Keeps fingers, bedding and cables away from the left rear wheel of a hospital cart. Datum: the axle's centre on the chassis wall's outer face; distances are outward, ahead and up.

- The wheel is 160 mm across and lies 21 to 65 mm out; its bolt head ends 79 mm out.
- The hood stands against the wall and is held by an outer guard plate, whose inner face is 105 mm out. The guard has M4 threads 32 mm ahead of and behind the axle, at its height. The wall ends 54 mm behind the axle.
- A 16 mm brake shaft crosses the hood's whole width, 91 mm ahead and 14 mm up. A lever on it sweeps a radius of 16 mm toward the wheel. A brake leaf 44 mm wide hangs down past the shaft, along the tyre's front, to 22 mm below the axle.
- Leaves at least 30 mm free above the floor, which is 80 mm below the axle.
- 100 a year, and 100 of the opposite hand, from one tooling budget.

The hood is a cup round the axle, open toward the wall and below. I mould it in PC-ABS, which is tough and takes knocks, with 3 mm walls. The cup pulls off its core along the axle, so 0.6° of draft and a plain two-plate tool are enough.

Outside radius is 87 mm, which leaves just under 3 mm round the tyre at the tightest place. The cup is 94 mm deep. Two hollow bosses bridge the last 11 mm to the guard; screws go in from inside and bear on their 3 mm floors.

Brake shaft, lever and leaf need an opening in front. I cut it after moulding: everything further than 70 mm ahead, from the lower edge to 28 mm above the axle, over the full width. An 8 mm hole low in the rear wall is drilled then too. The moulding itself is the same on both sides, so a single tool makes both hands.

Behind, the chassis wall has to close the hood's open side. The hood reaches 87 mm behind the axle and a wall that ends at 54 mm leaves 33 mm of that side free, where a finger or a cable gets through to the tyre. A lip on the hood can't close it: it would catch on the mould's core, and on the tyre when the hood is slid on. So I am asking the chassis designer to carry the wall back to 87 mm behind the axle, from 42 mm below the axle to 70 mm above it, and to fill the wall's slanted lower rear corner as well. The hood's flat rim then meets the wall all the way down behind, and the hood stays as it is. Hoods go only on a chassis with this wall, as without it the wheel is not guarded behind.

CAD program (build123d, mm):

```python
"""Left wheel hood. The origin is the brief's datum; x points outward and z up. The right hood is drawn first, with y ahead; in the mirrored result y points aft."""

import math
from build123d import *

SIDES = (1, -1)  # right, left
FORE = (0, 1, 0)
RIGHT = (1, 0, 0)
CUT = Mode.SUBTRACT
MOULD_DRAFT = 0.6
MOULD_SLOPE = math.tan(math.radians(MOULD_DRAFT))
DECK_HALF = 227
WHEEL_D = 160
AXLE_Z = WHEEL_D / 2
HOOD_R, HOOD_W, HOOD_LOW, HOOD_PITCH, HOOD_SEAM, SHELL_T = 87, 94, 38, 64, 0.5, 3
FENDER_X = 352
GUARD_T = 20
HOOD_HOLE = (8, 200)
HOOD_NOTCH = (70, HOOD_LOW - AXLE_Z, 28)
CLEAR = {2.9: 3.2, 3: 3.4, 3.5: 3.9, 4: 4.5, 4.2: 4.6, 5: 5.5, 6: 6.6, 8: 9, 10: 11, 12: 13, 16: 17}


def seat(point, way):
    """A place whose z points along way: where a screw's head bears, or a round piece stands."""
    return Location(Plane(point, x_dir=FORE if abs(way[0]) > 0.5 else RIGHT, z_dir=way))


def polar(radius, angle):
    return radius * math.cos(math.radians(angle)), radius * math.sin(math.radians(angle))


def at_y(y):
    """Sketch in x and z; its normal points aft."""
    return Plane.XZ.offset(-y)


def block(x, y, z, mode=Mode.ADD):
    """A box between two values of x, y and z; a single number means both ways from 0."""
    spans = [sorted(v) if isinstance(v, (tuple, list)) else (-v, v) for v in (x, y, z)]
    with Locations(tuple(lo for lo, _ in spans)):
        Box(*(hi - lo for lo, hi in spans), align=Align.MIN, mode=mode)


def pin(places, d, start, end, mode=Mode.ADD):
    """Cylinders along each place's z, from start to end."""
    with Locations(*[p * Pos(0, 0, (start + end) / 2) for p in places]):
        Cylinder(d / 2, abs(end - start), mode=mode)


def cone(places, d, tip, high, mode=Mode.ADD):
    """Drafted bosses that stand on each place."""
    with Locations(*places):
        Cone(d / 2, tip / 2, high, align=(Align.CENTER, Align.CENTER, Align.MIN), mode=mode)


def drill(places, d, depth, start=0):
    """Holes that go in from each place, start to depth under it."""
    pin(places, d, -start, -depth, CUT)


def outline(plane, corners):
    """A polygon; a corner's third number is its radius."""
    with BuildSketch(plane) as sketch:
        Polygon(*[c[:2] for c in corners], align=None)
        for u, v, radius in (c for c in corners if len(c) > 2 and c[2]):
            fillet(sketch.vertices().sort_by_distance((u, v, 0))[0], radius)
    return sketch.sketch


def slab(plane, corners, depth, mode=Mode.ADD):
    extrude(outline(plane, corners), depth, dir=plane.z_dir, mode=mode)


GUARD_X = FENDER_X - GUARD_T


def hood_cup(inset):
    """A cup about the axle, from the chassis wall outward along x; its outer half steps in at a seam."""
    r, deep = HOOD_R - inset, HOOD_W - inset
    seam = r - HOOD_W / 2 * MOULD_SLOPE
    with BuildPart() as part:
        revolve(outline(Plane.XY, [(0, 0), (0, r), (HOOD_W / 2, seam), (HOOD_W / 2, seam - HOOD_SEAM), (deep, r - HOOD_SEAM - deep * MOULD_SLOPE, 5 - inset), (deep, 0)]), Axis.X)
    return part.part


def hood_skin():
    """The cup is open below. Two bosses reach on to the guard."""
    rise, low = HOOD_W * MOULD_SLOPE, HOOD_LOW - AXLE_Z
    with BuildPart() as part:
        add(hood_cup(0))
        slab(at_y(HOOD_R), [(0, low), (HOOD_W, low + rise), (HOOD_W, -HOOD_R), (0, -HOOD_R)], 2 * HOOD_R, CUT)
        cone(HOOD_BOSSES, 20, 19, GUARD_X - DECK_HALF - HOOD_W)
    return part.part


HOOD_BOSSES = [seat((HOOD_W, s * HOOD_PITCH / 2, 0), RIGHT) for s in SIDES]


def make_wheel_hood(milled=True):
    """The notch for the brake and the drain hole are cut after moulding, so that one tool makes both hoods."""
    high = GUARD_X - DECK_HALF - HOOD_W
    with BuildPart() as part:
        add(hood_skin())
        add(hood_cup(SHELL_T), mode=CUT)
        cone([p * Pos(0, 0, -SHELL_T) for p in HOOD_BOSSES], 14, 13, high, CUT)
        pin(HOOD_BOSSES, CLEAR[4], 0, high, CUT)
        if milled:
            block((0, HOOD_W), (HOOD_NOTCH[0], HOOD_R), HOOD_NOTCH[1:], CUT)
            drill([seat((HOOD_W / 2, *polar(HOOD_R, HOOD_HOLE[1])), (0, *polar(1, HOOD_HOLE[1])))], HOOD_HOLE[0], 2 * SHELL_T)
    return part.part


with BuildPart() as part:
    add(make_wheel_hood())
    mirror(about=Plane.XZ, mode=Mode.REPLACE)

result = part.part
```
